- First reduction behind a small motor in a toy's foot: it turns the drive through a right angle at 3:1 and passes it to a spur gear.
- Datum: the gearbox's seam plane; x is square to it, along this gear's axis.
- Motor pinion: 8 teeth, module 0.5, shift +0.3, 5.2 over its tips. Its axis lies in the seam plane and crosses this gear's axis. It spans radii 4 to 8.4 from there.
- Driven spur gear: 28 teeth, module 0.5, shift −0.3, axis 9.5 away, from x −1.2 to 1.0, 14.7 over its tips.
- Fixed steel shaft, 2 mm. Bosses of 3.9 limit the gear between x −5.35 and 1.85.
- 2,300 rpm; up to 0.004 N m when the motor is at its current limit. Greased, and driven backward when a child pushes the toy.
- 200,000 a year, and quiet enough for a toy that sings.

For 3:1 on 8 teeth the crown needs 24, and a 9.5 mm centre distance with 28 teeth leaves 10 for the spur pinion. I mould both in one piece of acetal, which runs quietly on steel and, greased, on itself. No joint then has to carry the torque.

The crown teeth stand on a disc 14.5 across and 1.2 thick, from radius 5.7 to 7.1, inside the motor pinion's reach. Their roots widen outward, as the pitch does. Their tips end at x −1.7, which leaves 0.5 to the spur gear that overlaps the disc.

The pinion has a shift of +0.3, which thickens its few teeth and matches the driven gear's −0.3. It runs up to x 1.7, past the whole face of that gear. At 0.004 N m its teeth carry 4 / 2.5 = 1.6 N.

A hub 4.4 across behind the disc brings the length to 6.9, with 0.15 free at each end. The bore is 2.15, with a chamfer to find the shaft.

CAD program (CadQuery, mm):

```python
"""Crown gear, drawn along z. The disc's back, z = 0, lies at x -4 from the gearbox's seam plane, and +z points to +x."""

import math
import cadquery as cq

POST_D = 4.4
MODULE, SHIFT, BACKLASH = 0.5, 0.3, 0.1
CROWN_TEETH = 24
PINION_TEETH = 10
CLUSTER_L = 5.7
CROWN_DISC = 1.2
CROWN_HUB = 1.2
CROWN_TOOTH = ((5.7, 0.43, 0.21), (7.1, 0.85, 0.11))  # radius, half thickness at root and tip
RUNNING_D = 2.15
GEAR_LEAD = 0.3


def gear_outline(teeth, shift):
    """Involute teeth of 20 degrees, the first on the program's +x."""
    angle = math.radians(20)
    base, root, tip = (MODULE * r for r in (teeth / 2 * math.cos(angle), teeth / 2 - 1.25 + shift, teeth / 2 + min(1 + shift, 1.2)))
    involute = lambda a: math.tan(a) - a
    half = lambda r: (MODULE * (math.pi / 2 + 2 * shift * math.tan(angle)) - BACKLASH / 2) / (MODULE * teeth) + involute(angle) - involute(math.acos(min(base / r, 1)))
    start, pitch = max(base, root), math.tau / teeth
    middle = (start + tip) / 2
    outline = cq.Workplane("XY")
    for k in range(teeth):
        at = lambda r, way: (r * math.cos(k * pitch + way * half(r)), r * math.sin(k * pitch + way * half(r)))
        outline = outline.lineTo(*at(root, -1)) if k else outline.moveTo(*at(root, -1))
        if root < start:
            outline = outline.lineTo(*at(start, -1))
        outline = (
            outline.threePointArc(at(middle, -1), at(tip, -1))
            .lineTo(*at(tip, 1))
            .threePointArc(at(middle, 1), at(start, 1))
        )
        if root < start:
            outline = outline.lineTo(*at(root, 1))
    return outline.close()


high = MODULE * (1.25 + 0.9)
(r_in, root_in, tip_in), (r_out, root_out, tip_out) = CROWN_TOOTH
tooth = (
    cq.Workplane("YZ", origin=(r_in, 0, CROWN_DISC))
    .polyline([(-root_in, 0), (root_in, 0), (tip_in, high), (-tip_in, high)])
    .close()
    .workplane(offset=r_out - r_in)
    .polyline([(-root_out, 0), (root_out, 0), (tip_out, high), (-tip_out, high)])
    .close()
    .loft(ruled=True, combine=False)
)

crown = (
    cq.Workplane("XY")
    .circle(CROWN_TOOTH[1][0] + 0.15)
    .extrude(CROWN_DISC)
    .faces("<Z")
    .workplane()
    .circle(POST_D / 2)
    .extrude(CROWN_HUB)
)
for k in range(CROWN_TEETH):
    crown = crown.union(tooth.rotate((0, 0, 0), (0, 0, 1), k * 360 / CROWN_TEETH))
crown = crown.union(gear_outline(PINION_TEETH, SHIFT).extrude(CLUSTER_L))

result = (
    crown.faces(">Z")
    .workplane(origin=(0, 0, 0))
    .hole(RUNNING_D)
    .faces("<Z")
    .edges(cq.selectors.RadiusNthSelector(0))
    .chamfer(GEAR_LEAD)
)
```
